A model aircraft's servo needs an arm to pull its pushrod. Heights are from the shoulder on the output shaft where the arm's hub starts.

The shaft above that shoulder is a 20-tooth spline, 4.8 mm over the tips and 4.35 at the roots, 2.4 high. A 2 × 5 mm tapping screw with a 3.5 mm head goes into its end, where the pilot hole is 4.6 deep. Before the screw is fitted the arm must stay on by itself. The case's collar, 6.6 across, ends 0.3 below the shoulder.

The pushrod hooks into a 1.0 mm hole 13.2 mm from the axis; owners also want two shorter throws. It pulls 4.4 N steadily and 14 N at stall. Keep everything, screw head included, under 7 mm high. It gets knocked in landings. 200,000 a year, cheap.

Knocks favour a tough plastic over a stiff one, so the horn is nylon, moulded over a splined core.

The socket is 0.05 mm under the spline on diameter, which grips until the screw is in. It is 2.4 mm deep, with a flared mouth. Above it a 0.9 mm web takes the screw, leaving 4.1 mm of screw in the shaft. The head sits in a 4.6 mm recess, 0.7 deep. The horn is 4.0 mm high, or 4.6 with the screw.

The arm is 2.0 mm thick and tapers from the 7 mm hub to a rounded tip at 15.5 mm, following the bending moment. At the hub's edge, 14 N on a 9.7 mm lever gives 136 N mm over 13 mm³, about 10 MPa, which nylon bears easily even when damp. Holes at 13.2, 11.0 and 8.8 mm give the three throws.

CAD program (FreeCAD, mm):

```python
"""Horn. Single arm along +x. Its origin lies in the hub's underside."""

import math
import FreeCAD as App
import Part
from FreeCAD import Vector

cover_draft = 1.0
boss_draft = 2.0
edge_radius = 0.3
small_radius = 0.2
lead_in, lead_in_flare = 0.3, 0.15  # depth of a bore's lead-in, and how much wider it is a side
spline_top, spline_teeth, spline_diameter, spline_root = 28.6, 20, 4.8, 4.35
horn_z = 26.2
horn_height = 4.0
hub_diameter, arm_thickness, horn_reach, tip_radius = 7.0, 2.0, 15.5, 2.1
horn_recess, horn_recess_depth, horn_screw_hole = 4.6, 0.7, 2.1
pushrod_hole, pushrod_radii = 1.0, (8.8, 11.0, 13.2)
spline_grip = 0.05


def polar(radius, radians):
    return radius * math.cos(radians), radius * math.sin(radians)


def spline_outline(less=0.0):
    pitch, tip, root = 2 * math.pi / spline_teeth, (spline_diameter - less) / 2, (spline_root - less) / 2
    tooth = [(root, -0.42), (tip, -0.14), (tip, 0.14), (root, 0.42)]
    points = [Vector(*polar(r, (k + part) * pitch), 0) for k in range(spline_teeth) for r, part in tooth]
    return Part.Face(Part.makePolygon(points + points[:1]))


def horn_outline(z, inset=0.0):
    hub, tip, length = hub_diameter / 2 - inset, tip_radius - inset, horn_reach - tip_radius
    lean = math.acos((hub - tip) / length)
    (hx, hy), (tx, ty) = polar(hub, lean), polar(tip, lean)
    hub_left, hub_right = Vector(hx, hy, z), Vector(hx, -hy, z)
    tip_left, tip_right = Vector(length + tx, ty, z), Vector(length + tx, -ty, z)
    return Part.Wire([
        Part.Arc(hub_left, Vector(-hub, 0, z), hub_right).toShape(),
        Part.LineSegment(hub_right, tip_right).toShape(),
        Part.Arc(tip_right, Vector(length + tip, 0, z), tip_left).toShape(),
        Part.LineSegment(tip_left, hub_left).toShape(),
    ])


arm_z = horn_height - arm_thickness
arm_inset = arm_thickness * math.tan(math.radians(cover_draft))
arm = Part.makeLoft([horn_outline(arm_z), horn_outline(horn_height, arm_inset)], True, True)
arm = arm.makeFillet(edge_radius, [e for e in arm.Edges if e.CenterOfMass.z > horn_height - 0.01])

hub = Part.makeCone(hub_diameter / 2 - arm_z * math.tan(math.radians(boss_draft)), hub_diameter / 2, arm_z)
hub = hub.makeFillet(edge_radius, [e for e in hub.Edges if e.CenterOfMass.z < 0.01])
horn = arm.fuse(hub).removeSplitter()

# Splined socket with its lead-in
horn = horn.cut(spline_outline(spline_grip).extrude(Vector(0, 0, spline_top - horn_z)))
horn = horn.cut(Part.makeCone(spline_diameter / 2 + lead_in_flare, spline_root / 2 - lead_in_flare, 2 * lead_in))

# Screw hole with its recess
horn = horn.cut(Part.makeCylinder(horn_screw_hole / 2, horn_height))
horn = horn.cut(Part.makeCylinder(horn_recess / 2, horn_recess_depth, Vector(0, 0, horn_height - horn_recess_depth)))
horn = horn.cut(Part.makeCone(horn_recess / 2, horn_recess / 2 + small_radius, small_radius,
                              Vector(0, 0, horn_height - small_radius)))

for radius in pushrod_radii:
    horn = horn.cut(Part.makeCylinder(pushrod_hole / 2, horn_height, Vector(radius, 0, 0)))

result = horn.removeSplitter()
Part.show(result)
```
